Packed clothes in a child's suitcase are held down by a strap across each half, with a buckle in the middle. One side of it is adjustable; this is the fixed side.

- Measure from the axis of the buckle's bar. The bar is 2.8 mm thick, in a window 21 mm long.
- The other end goes to a boss on the shell, 114.4 mm away. The boss's top is 2.5 mm below the bar's axis.
- There a 3.5 mm screw holds it under a washer of 12 mm.
- It should give a little over bulky clothes and pull back.
- It must not fray or tear out at the screw.
- There are two in each case, so 60,000 a year are needed.

Elastic webbing gives over the clothes without any other part. The buckle's window takes 20 mm webbing with 0.5 mm to spare at each edge, and I use it 1 mm thick.

At the buckle the webbing goes round the bar in a loop, 3 mm wide inside, and is sewn down over a 30 mm lap. The loop stays on the bar for good, since this side needs no adjusting.

A single layer with a hole in it would be the weak point at the screw. So this end is folded 10.5 mm beyond the screw and sewn back on itself, and the 4 mm hole goes through both layers. The washer then clamps double webbing, with the fold outside it. The pieces are cut hot from the roll, which seals the ends against fraying.

CAD program (CadQuery, mm):

```python
"""Strap. Elastic webbing from its loop round the buckle's bar to its end, which is doubled and sewn under the screw."""

from math import cos, radians, sin
import cadquery as cq

STRAP_W = 20
STRAP_T = 1
STRAP_X = 134
STRAP_HOLE = 4
LOOP_R = 1.5
LOOP_TURN = 60
LOOP_LAP = 30
HEM = 10.5
LOOP_RUN = (2 * LOOP_R - 0.1 - (2 * LOOP_R + STRAP_T) * (1 - cos(radians(LOOP_TURN)))) / sin(radians(LOOP_TURN))
HEM_LAP = 20
BAR_X = 19.6

r, reach = LOOP_R + STRAP_T / 2, STRAP_X - BAR_X


def loop(lap):
    """A loop round the Y axis, eased back to lie along the strap for the length of the lap."""
    inner, outer = LOOP_R, LOOP_R + STRAP_T
    s, c = sin(radians(LOOP_TURN)), cos(radians(LOOP_TURN))
    hs, hc = sin(radians(LOOP_TURN / 2)), cos(radians(LOOP_TURN / 2))
    # centre of the easing bend
    x, z = 2 * r * s + LOOP_RUN * c, 2 * r * c - LOOP_RUN * s
    return (
        cq.Workplane("XZ")
        .moveTo(0, -outer)
        .threePointArc((-outer, 0), (outer * s, outer * c))
        .lineTo(x - inner * s, z - inner * c)
        .threePointArc((x - inner * hs, z - inner * hc), (x, z - inner))
        .lineTo(x + lap, z - inner)
        .lineTo(x + lap, z - outer)
        .lineTo(x, z - outer)
        .threePointArc((x - outer * hs, z - outer * hc), (x - outer * s, z - outer * c))
        .lineTo(inner * s, inner * c)
        .threePointArc((-inner, 0), (0, -inner))
        .close()
        .extrude(STRAP_W / 2, both=True)
    )


strap = (
    cq.Workplane("XY", origin=(0, 0, -r))
    .box(reach + HEM, STRAP_W, STRAP_T, centered=(False, True, True))
    .union(loop(LOOP_LAP))
    .union(loop(HEM_LAP).mirror("YZ").translate((reach + HEM, 0, 0)))
)
hole = cq.Workplane("XY", origin=(reach, 0, -r)).circle(STRAP_HOLE / 2).extrude(2 * STRAP_T, both=True)

result = strap.cut(hole)
```
